At each corner of a 70 kg tracked robot, an axle carries two belt wheels outside the hull, while a separate 20 mm shaft turns inside it. Measure outward from the outer bearing's outer face. Two 30 x 55 x 13 bearings lie at -13 to 0 and -39 to -26, and a lip seal for a 35 mm shaft at 0 to 7. A gear or plain collar, 14 long, sits at -53 to -39; the gear's bore is 30.1 with flats 27.1 apart. The wheel hubs, bored 35, lie at 30 to 47 and 73 to 90. Four sleeves on a 52 mm circle drive them, each with a 9 mm spigot 1.8 long and an M6 screw. A 3 mm plate with a 30.3 mm square hole follows at 90. The inner shaft needs a 23 x 20 bush at each end, whose flange lies 1.5 thick on the axle's end face, and a 20 x 1.8 O-ring at the outer one. Room ends at -59 and 99. Loads are 60 N m and 1,200 N on either wheel; 240 a year.

The outer wheel sets the strength: 1,200 N acts 97.5 mm from the outer bearing's centre, which is 117 N m. In a tube of 30 mm outside and 21 mm inside that gives 58 MPa, so hard 7075 aluminium will do and keeps the corner light.

I turn it from bar. A step from 30 to 35 mm locates the outer bearing and gives the seal its running surface. A 68 mm flange, 10 thick, ends at 30 and takes the sleeves in four M6 threads with 9 mm recesses. Eight 10 mm holes between them save mass.

Flats 27 mm apart take the gear's torque. Over the bush they leave 2 mm of wall, which sees about 30 MPa of shear at 60 N m. A circlip groove keeps the gear on. At the outer end I mill a 30 mm square from 89.5 on, so the plate seats on the sleeves and not on the axle's shoulder. Behind the outer bush, 2.4 mm of bore is left for the O-ring.

The model, in FreeCAD:

```python
"""Axle."""

import math
import FreeCAD as App
import Part
from FreeCAD import Vector

Z = Vector(0, 0, 1)  # Z runs outward along the axle, from the outer bearing's outer face
SLIP = 0.04
JOURNAL = 0.01


def polar(r, angle):
    return (r * math.cos(math.radians(angle)), r * math.sin(math.radians(angle)))


def ring(d, count, start=0):
    return [polar(d / 2, start + 360 * k / count) for k in range(count)]


HULL_X = 172
TRACK_X = 214
FLIPPER_X = 276
WHEEL_W = 36
WHEEL_BORE = 35
WHEEL_SCREWS = ring(52, 4)
WHEEL_SEAT = 17
WHEEL_HUB_D = 68
AXLE_FLANGE_T = 10
SLEEVE_SPIGOT = (9, 2)
SHAFT_D = 20
AXLE_D = 30
AXLE_FLATS = 27
AXLE_START = 128
AXLE_END = 282
BUSH_D = 23
BUSH_L = 20
SHAFT_SEAL_ROOM = 2.4
AXLE_SQUARE, HUB_FACE, HUB_RELIEF = 30, FLIPPER_X - WHEEL_W / 2 + WHEEL_SEAT, 0.5  # the wheel plate seats on the sleeves, clear of the axle's shoulder
AXLE_BEARING = (30, 55, 13)
CARRIER_IN, AXLE_SHOULDER = HULL_X - 2 * AXLE_BEARING[2], HULL_X + AXLE_BEARING[2]
COLLAR_L = 14


def block(w, h, start, end):
    """A box centred on the axle, from one level to another."""
    return Part.makeBox(w, h, end - start, Vector(-w / 2, -h / 2, start))


def half_section(*points):
    """The half section (diameter, z) of a turned piece; a third number chamfers that corner."""
    corners, path = [Vector(p[0] / 2, 0, p[1]) for p in points], []
    for k, p in enumerate(points):
        here, others = corners[k], (corners[k - 1], corners[(k + 1) % len(points)])
        path += [here + (other - here).normalize() * p[2] for other in others] if len(p) > 2 else [here]
    return Part.Face(Part.makePolygon(path + path[:1]))


def drill(shape, points, level, d, depth):
    """Drills down from a level."""
    return shape.cut([Part.makeCylinder(d / 2, depth, Vector(x, y, level - depth)) for x, y in points])


def make_axle():
    start, end, flats = (x - AXLE_SHOULDER for x in (AXLE_START, AXLE_END, CARRIER_IN))
    outer = TRACK_X + WHEEL_W / 2 - WHEEL_SEAT - AXLE_SHOULDER
    inner, gland = outer - AXLE_FLANGE_T, end - BUSH_L - SHAFT_SEAL_ROOM
    clip, journal, pilot, bore = flats - COLLAR_L - 0.1, AXLE_D + JOURNAL, WHEEL_BORE - SLIP, SHAFT_D + 1
    square = HUB_FACE - HUB_RELIEF - AXLE_SHOULDER
    profile = half_section((BUSH_D, start, 0.5), (AXLE_D, start, 0.5), (AXLE_D, clip - 1.6), (28.6, clip - 1.6), (28.6, clip), (journal, clip),  # DIN 471
                           (journal, 0), (pilot, 0, 0.5), (pilot, inner), (WHEEL_HUB_D, inner, 0.5), (WHEEL_HUB_D, outer, 0.5), (pilot, outer), (pilot, end, 1),
                           (BUSH_D, end, 0.5), (BUSH_D, gland), (bore, gland), (bore, start + BUSH_L + 1),
                           (BUSH_D, start + BUSH_L + 1))
    axle = profile.revolve(Vector(0, 0, 0), Z, 360)
    axle = axle.cut(block(40, 40, start, flats).cut(block(AXLE_FLATS, 40, start, flats)))
    axle = axle.cut(block(40, 40, square, end).cut(block(AXLE_SQUARE, AXLE_SQUARE, square, end)))
    axle = drill(axle, WHEEL_SCREWS, outer, 6, outer - inner)
    axle = drill(axle, WHEEL_SCREWS, outer, *SLEEVE_SPIGOT)
    axle = drill(axle, ring(53, 4, 30) + ring(53, 4, 60), outer, 10, outer - inner)
    return axle


result = make_axle()
Part.show(result)
```
